Each end of a tape cartridge's leader pin has to be held until the drive pulls the pin out sideways, and caught again on its return. Take the pin's axis as datum, with the pin leaving forward, and heights from the shell's floor. The end is 3 mm in diameter and stands from 0.2 to 1.8 mm; the neck above it must stay free for a gripper. Two 1.5 mm plastic posts, 6.7 and 9.8 mm behind the axis, are headed over to hold the part. The bay is 6.6 mm wide and reaches 11.7 mm back, and a fixed backstop 3 mm wide stands behind the pin. The two ends together may resist with 5 N at most. With two in a cartridge, 4,000,000 are needed yearly.

I bend one strip of 301 spring stainless, 0.2 mm thick, into a channel whose sides run on as two arms past the backstop. Each arm ends in a rounded hump in front of the pin. The humps stand 2.3 mm apart, so the 3 mm end must spread each by 0.35 mm.

An arm is 1 mm high and about 6.4 mm long to the hump. Its stress is 3 x 190,000 x 0.2 x 0.35 / (2 x 6.4²) = 490 MPa, well within hard 301, and it presses with about 0.5 N. Through the hump's slope, with a friction of 0.2, that makes roughly 0.35 N of pull at each end, to be tested.

The arms step down 0.6 mm on their way and touch the pin between 0.5 and 1.5 mm, clear of the neck. Bends have at least 0.8 mm inside radius, four thicknesses. A progressive die makes the part, with two 1.6 mm holes for the posts.

CAD program (OpenSCAD, mm):

```openscad
// Pin spring. A channel whose two sides run on as arms and close in front of the pin, which stands at the origin and leaves toward +X.

$fn = 96;
eps = 0.01;

PIN_D = 3;
LEAF_T = 0.2;
LEAF_R = 0.8;
LEAF_HALF = 2.4;
LEAF_H = 2.1;
LEAF_BASE = [-11.5, -5];
// the arms step down to the pin's end flange and leave its neck free
ARM_W = 1;
ARM_DROP = 0.6;
ARM_JOG = [-4.5, -2.5];
HUMP_GAP = 2.3;
HUMP_R = 1.2;
HUMP_ANGLE = 45;
HUMP_TIP = 0.4;
POSTS = [-9.8, -6.7];
POST_D = 1.5;
BAY_HALF = 3.3;
HUMP_X = sqrt(pow(PIN_D / 2 + HUMP_R + LEAF_T, 2) - pow(HUMP_GAP / 2 + HUMP_R + LEAF_T, 2));
HUMP_SLOPE = (LEAF_HALF - HUMP_GAP / 2 - (LEAF_R + HUMP_R + LEAF_T) * (1 - cos(HUMP_ANGLE))) / sin(HUMP_ANGLE);
KNEE_X = HUMP_X - (LEAF_R + HUMP_R + LEAF_T) * sin(HUMP_ANGLE) - HUMP_SLOPE * cos(HUMP_ANGLE);

length = LEAF_BASE[1] - LEAF_BASE[0];
step = HUMP_ANGLE / 12;

// Point on the knee's bend, angle in degrees back from its start.
function knee(radius, angle) = [
    KNEE_X + radius * sin(angle),
    LEAF_HALF - LEAF_R + radius * cos(angle)
];

// Point on the hump's bend, angle in degrees from its lowest point, run on by tip along the end.
function hump(radius, angle, tip = 0) = [
    HUMP_X + radius * sin(angle) + tip * cos(HUMP_ANGLE),
    HUMP_GAP / 2 + LEAF_T + HUMP_R - radius * cos(angle) + tip * sin(HUMP_ANGLE)
];

// Rectangle standing on y = 0 with its two lower corners rounded.
module trough(half, height, radius) {
    hull() {
        for (side = [-1, 1])
            translate([side * (half - radius), radius])
                circle(r = radius);
        translate([-half, radius])
            square([2 * half, height - radius]);
    }
}

module channel() {
    translate([LEAF_BASE[0], 0, 0])
        rotate([90, 0, 90])
            linear_extrude(length)
                difference() {
                    trough(LEAF_HALF + LEAF_T, LEAF_H, LEAF_R + LEAF_T);
                    translate([0, LEAF_T])
                        trough(LEAF_HALF, LEAF_H, LEAF_R);
                }
}

module arm() {
    linear_extrude(LEAF_H + eps)
        polygon(concat(
            [[LEAF_BASE[1] - eps, LEAF_HALF + LEAF_T]],
            [for (a = [0:12]) knee(LEAF_R + LEAF_T, a * step)],
            [for (a = [-12:12]) hump(HUMP_R, a * step)],
            [hump(HUMP_R, HUMP_ANGLE, HUMP_TIP)],
            [hump(HUMP_R + LEAF_T, HUMP_ANGLE, HUMP_TIP)],
            [for (a = [12:-1:-12]) hump(HUMP_R + LEAF_T, a * step)],
            [for (a = [12:-1:0]) knee(LEAF_R, a * step)],
            [[LEAF_BASE[1] - eps, LEAF_HALF]]
        ));
}

module side() {
    edge = [
        [LEAF_BASE[1] - 2 * eps, LEAF_H],
        [ARM_JOG[0], LEAF_H],
        [ARM_JOG[1], LEAF_H - ARM_DROP],
        [PIN_D, LEAF_H - ARM_DROP]
    ];
    rotate([90, 0, 0])
        linear_extrude(2 * BAY_HALF, center = true)
            polygon(concat(
                [for (p = edge) [p[0], p[1] - ARM_W]],
                [for (i = [len(edge) - 1:-1:0]) edge[i]]
            ));
}

module arms() {
    intersection() {
        union() {
            arm();
            mirror([0, 1, 0]) arm();
        }
        side();
    }
}

module holes() {
    for (x = POSTS)
        translate([x, 0, -eps])
            cylinder(r = POST_D / 2 + 0.05, h = LEAF_H + 2 * eps);
}

difference() {
    union() {
        channel();
        arms();
    }
    holes();
}
```
